- Couples the front and rear legs of a crawling robot; two of them cross, one above the other.
- A flanged ball bearing at each end: 8 mm outside, flange 9.2, 141.42 mm between centres.
- The bars lie 5 mm apart, underside to underside.
- Folded flat one way, the linkage brings a post 7 mm across onto the line between the bearings, 41.42 from one end. Folded the other way, a second post arrives from the opposite side, 41.42 from the other end. The bar must not hit either.
- 114 N of push or pull along the line of the bearings if the motor stalls.
- 20 a year.

A straight bar would strike the posts, so this one steps aside twice, in opposite directions, 41.42 from each end. Each bend carries the centre line out by 7.3 mm. With the bar 6.5 wide, its edge passes 4.1 from the post's centre, 0.6 clear of the post.

The bends cost strength. In a stall, 114 N x 7.3 mm gives 40 MPa of bending plus 6 MPa along the bar, and perhaps 65 MPa at the tight inner edge. 6061-T6 takes that easily.

It is laser-cut from 3 mm sheet, which leaves 2 mm between the crossed bars. The eyes are 12.4 across, with 2.2 mm of wall round seats reamed to 7.99 for a light press fit. Both mouths of each seat are chamfered by 0.3. The same part, turned over, makes the second bar.

CAD program (FreeCAD, mm):

```python
"""Bar."""

import math
import FreeCAD as App
import Part
from FreeCAD import Vector

LINK = 100  # cross link, pivot to pivot
BAR = LINK * math.sqrt(2)  # at rest the four pivots form a square
BAR_W, BAR_EYE = 6.5, 12.4
BEND_AT = BAR - LINK  # the other bar's pivot post passes here
BEND_R, BEND_BLEND, BEND_ANGLE = 7.3, 17.7, 45  # crest and blend radii of the centre line
THICK = 3
LEAD_IN = 0.3
BEARING_D = 8
SEAT = BEARING_D - 0.01  # light press fit
NECK_R = 3  # fillet between eye and bar


def arc(x, y, radius, start, end):
    """An arc about (x, y) between two angles in degrees."""
    points = []
    for angle in (start, (start + end) / 2, end):
        a = math.radians(angle)
        points.append(Vector(x + radius * math.cos(a), y + radius * math.sin(a), 0))
    return Part.Arc(*points).toShape()


def line(x1, x2, y):
    """A straight edge along the bar."""
    return Part.LineSegment(Vector(x1, y, 0), Vector(x2, y, 0)).toShape()


def rims(part, d):
    """The round edges of that diameter."""
    return [e for e in part.Edges if isinstance(e.Curve, Part.Circle) and abs(e.Curve.Radius - d / 2) < 1e-3]


half = (BEND_R + BEND_BLEND) * math.sin(math.radians(BEND_ANGLE))
crest_y = BEND_BLEND - (BEND_R + BEND_BLEND) * math.cos(math.radians(BEND_ANGLE))

# centres of the neck fillets, seen from the eye
neck_y = BAR_W / 2 + NECK_R
neck_x = math.sqrt((BAR_EYE / 2 + NECK_R) ** 2 - neck_y ** 2)
lean = math.degrees(math.atan2(neck_y, neck_x))

edges = []
for offset in (-BAR_W / 2, BAR_W / 2):
    at = neck_x
    for x, side in ((BEND_AT, -1), (BAR - BEND_AT, 1)):
        blend = BEND_BLEND - side * offset
        crest = BEND_R + side * offset
        edges += [
            line(at, x - half, offset),
            arc(x - half, side * BEND_BLEND, blend, -side * 90, -side * (90 - BEND_ANGLE)),
            arc(x, side * crest_y, crest, side * (90 + BEND_ANGLE), side * (90 - BEND_ANGLE)),
            arc(x + half, side * BEND_BLEND, blend, -side * (90 + BEND_ANGLE), -side * 90),
        ]
        at = x + half
    edges.append(line(at, BAR - neck_x, offset))

for side in (-1, 1):
    edges.append(arc(neck_x, side * neck_y, NECK_R, side * (lean - 180), -side * 90))
    edges.append(arc(BAR - neck_x, side * neck_y, NECK_R, -side * lean, -side * 90))
edges.append(arc(0, 0, BAR_EYE / 2, lean, 360 - lean))
edges.append(arc(BAR, 0, BAR_EYE / 2, lean - 180, 180 - lean))

plan = Part.Face(Part.Wire(Part.sortEdges(edges)[0]))
bar = plan.extrude(Vector(0, 0, THICK))
for x in (0, BAR):
    bar = bar.cut(Part.makeCylinder(SEAT / 2, THICK + 2, Vector(x, 0, -1)))
bar = bar.makeChamfer(LEAD_IN, rims(bar, SEAT))

result = bar
Part.show(result)
```
